An endless track is needed for each side of a small indoor robot, 4,000 a year. In mm forward of the drive axis and above the floor, it runs round a 30.6 mm sprocket at (0, 28.5) and pairs of 11 mm rollers at (20, 8.5), (80.5, 8.5), (141, 8.5) and (170, 38.5), the last adjustable by 2 back and 3 forward. The sprocket has 20 pockets, 3.6 mm wide across the track, 2.6 mm deep and narrowing from 3.4 to 2.6 mm; the rollers of a pair stand 3.2 mm apart on a 6 mm spacer, the frame's face is 7.6 mm from the track's centre line, and the pull is 3 N at full grip and 8.9 N at stall, on top of 4 N of tension as fitted.

The rollers' undersides are 3 mm above the floor, which fixes the thickness. A width of 14 mm leaves 0.6 mm to the frame.

One tooth per link both drives and guides. It is 2.5 mm wide, to pass the 3.2 mm between rollers, and 2.2 mm high, tapering from 2.2 to 1 mm so that it swings out of a pocket freely. With 82 links the pitch is 5.2 mm, to match the sprocket.

Grooves between links thin the 1.8 mm band to 1.1 mm, so it bends there. The stall pull alone puts 8.9 / (1.1 x 11.6) = 0.7 MPa on the hinge, and the fitted tension brings it to (8.9 + 4) / (1.1 x 11.6) = 1.0 MPa of tension at most, modest for TPU of 85 Shore A; the stress of bending round the rollers comes on top.

It is injection moulded, with two core plugs that meet in the middle of the teeth. The ribs are 0.6 mm wide. The shape is drawn as it is moulded, a round ring with no bends of its own. On its wheels the track is stretched by 1% for its 4 N of tension, and its pitch line is 428.9 mm. Moulded at that length, it would be 4.2 mm too long and have no tension with the last rollers at their given place. The ring therefore has a pitch line of 428.9 / 1.01 = 424.7 mm, which makes the inner face 132.6 mm in diameter.

CAD program (CadQuery, mm):

```python
"""Track. Off its wheels it is a round ring with no bends of its own; link 0 lies on the x axis."""

from math import acos, atan2, cos, degrees, pi, radians, sin
import cadquery as cq

SPROCKET_Z = 28.5
WHEEL_REAR, WHEEL_STEP = 20, 60.5
IDLER = (170, 38.5)
BEARING_D = 11
LINKS = 82
TRACK_STRETCH = 0.01  # as fitted, over its moulded length: 4 N of tension
TRACK_W, TRACK_T = 14, 3
BAND_W, BAND_T, NEUTRAL = 11.6, 1.8, 1.3  # the pitch line runs at NEUTRAL, through the hinges
REAR_BOW, FRONT_BOW = 90, 140  # radii of the sloping runs, which the track's stiffness arches
CREST_R, CREST_FROM = 30, 74  # the upper run leaves the idler this far round it, up from the front
RIB_W = 0.6  # thinnest rib that fills
CROSS_RIB_L, CENTRE_RIB_TOP, CHEVRON_TOP = 12.4, 2.9, 2.7
CHEVRON_WIDE, CHEVRON_NARROW, CHEVRON_START = 5.1, 1.1, 0.25  # from the centre line; share of a link
PAD_L, PAD_T, PAD_W, PAD_LIFT = 4, 1.8, 1.6, 0.8
HINGE_R = 0.7  # groove between two links
TOOTH_ROOT, TOOTH_TIP, TOOTH_H, TOOTH_W = 2.2, 1, 2.2, 2.5
WHEEL_Z = TRACK_T + BEARING_D / 2
AXLES = [*((WHEEL_REAR + k * WHEEL_STEP, WHEEL_Z) for k in range(3)), IDLER]
DISC_D = 30.6


def polar(radius, angle):
    return cq.Vector(radius * cos(radians(angle)), radius * sin(radians(angle)))


def heading(v):
    return degrees(atan2(v.y, v.x))


def free_run(a, ra, b, rb, bow):
    """Angles at which an arc of radius bow leaves the wheel at a and meets the one at b."""
    span, near, far = (b - a).Length, bow - ra, bow - rb
    centre = a + polar(near, heading(b - a) + degrees(acos((span**2 + near**2 - far**2) / (2 * span * near))))
    return heading(a - centre), heading(b - centre)


def track_length(height):
    """Length of the closed line that runs anticlockwise, so far outside the track's inner face."""
    drive, rear, front, idler = (cq.Vector(*p) for p in ((0, SPROCKET_Z), AXLES[0], AXLES[2], IDLER))
    big, small = DISC_D / 2, BEARING_D / 2
    crest = idler - polar(CREST_R - small, CREST_FROM)
    off_drive, onto_rear = free_run(drive, big, rear, small, REAR_BOW)
    off_front, onto_idler = free_run(front, small, idler, small, FRONT_BOW)
    upper = heading(drive - crest) - degrees(acos((CREST_R - big) / (drive - crest).Length))
    arcs = [
        (big, upper, off_drive),
        (REAR_BOW, off_drive, onto_rear),
        (small, onto_rear, -90),
        (small, -90, off_front),
        (FRONT_BOW, off_front, onto_idler),
        (small, onto_idler, CREST_FROM),
        (CREST_R, CREST_FROM, upper),
    ]
    lower_run = (front - rear).Length
    upper_run = (drive + polar(big, upper) - crest - polar(CREST_R, upper)).Length
    return lower_run + upper_run + sum((r + height) * radians((end - start) % 360) for r, start, end in arcs)


PITCH_LENGTH = track_length(NEUTRAL)  # on its wheels
RING_R = PITCH_LENGTH / (1 + TRACK_STRETCH) / (2 * pi) - NEUTRAL  # of the inner face, off the wheels


def ring_frame(link):
    """The ring's inner face at a link, which may be a fraction: x along the track, y inward."""
    return cq.Location((0, 0, 0), (0, 0, 1), 90 + link * 360 / LINKS) * cq.Location((0, -RING_R, 0))


def ring(inner, outer, width):
    """A hoop between two heights outside the inner face, centred on the track's width."""
    return (
        cq.Workplane("XY", origin=(0, 0, -width / 2))
        .circle(RING_R + outer)
        .circle(RING_R + inner)
        .extrude(width)
    )


def chevron_planes():
    """Place and length of each slanted rib; they point down the front slope."""
    for link in range(LINKS):
        for side in (1, -1):
            tip_place = ring_frame(link) * cq.Location((0, -CHEVRON_TOP, side * CHEVRON_NARROW))
            heel_place = ring_frame(link + 1 - CHEVRON_START) * cq.Location((0, -CHEVRON_TOP, side * CHEVRON_WIDE))
            tip = cq.Vector(*tip_place.toTuple()[0])
            heel = cq.Vector(*heel_place.toTuple()[0])
            along = heel - tip
            yield cq.Plane((tip + heel) * 0.5, along, along.cross(cq.Vector(0, 0, 1))), along.Length


root = NEUTRAL  # ribs and teeth start inside the band
tooth = (
    cq.Workplane("XY", origin=(0, 0, -TOOTH_W / 2))
    .polyline([
        (-TOOTH_ROOT / 2, -root),
        (TOOTH_ROOT / 2, -root),
        (TOOTH_ROOT / 2, 0),
        (TOOTH_TIP / 2, TOOTH_H),
        (-TOOTH_TIP / 2, TOOTH_H),
        (-TOOTH_ROOT / 2, 0),
    ])
    .close()
    .extrude(TOOTH_W)
)
link = (
    cq.Workplane("XY")
    .box(RIB_W, TRACK_T - root, CROSS_RIB_L)
    .translate((0, -(TRACK_T + root) / 2, 0))
    .union(tooth)
)
for z in (TRACK_W / 2 - PAD_W, -TRACK_W / 2):
    pad = cq.Workplane("XY", origin=(0, -PAD_LIFT - PAD_T / 2, z)).slot2D(PAD_L, PAD_T).extrude(PAD_W)
    link = link.union(pad)

links = [solid.moved(ring_frame(k)) for k in range(LINKS) for solid in link.solids().vals()]
slanted = [
    cq.Workplane(plane).rect(length, RIB_W).extrude(root - CHEVRON_TOP).val()
    for plane, length in chevron_planes()
]

hinges = (
    cq.Workplane("XY", origin=(0, 0, -BAND_W / 2))
    .polarArray(RING_R, 180 / LINKS, 360, LINKS)
    .circle(HINGE_R)
    .extrude(BAND_W)
)
track = ring(0, BAND_T, BAND_W).cut(hinges).union(ring(BAND_T, CENTRE_RIB_TOP, RIB_W))

result = cq.Workplane(obj=track.solids().val().fuse(*links, *slanted).clean())
```
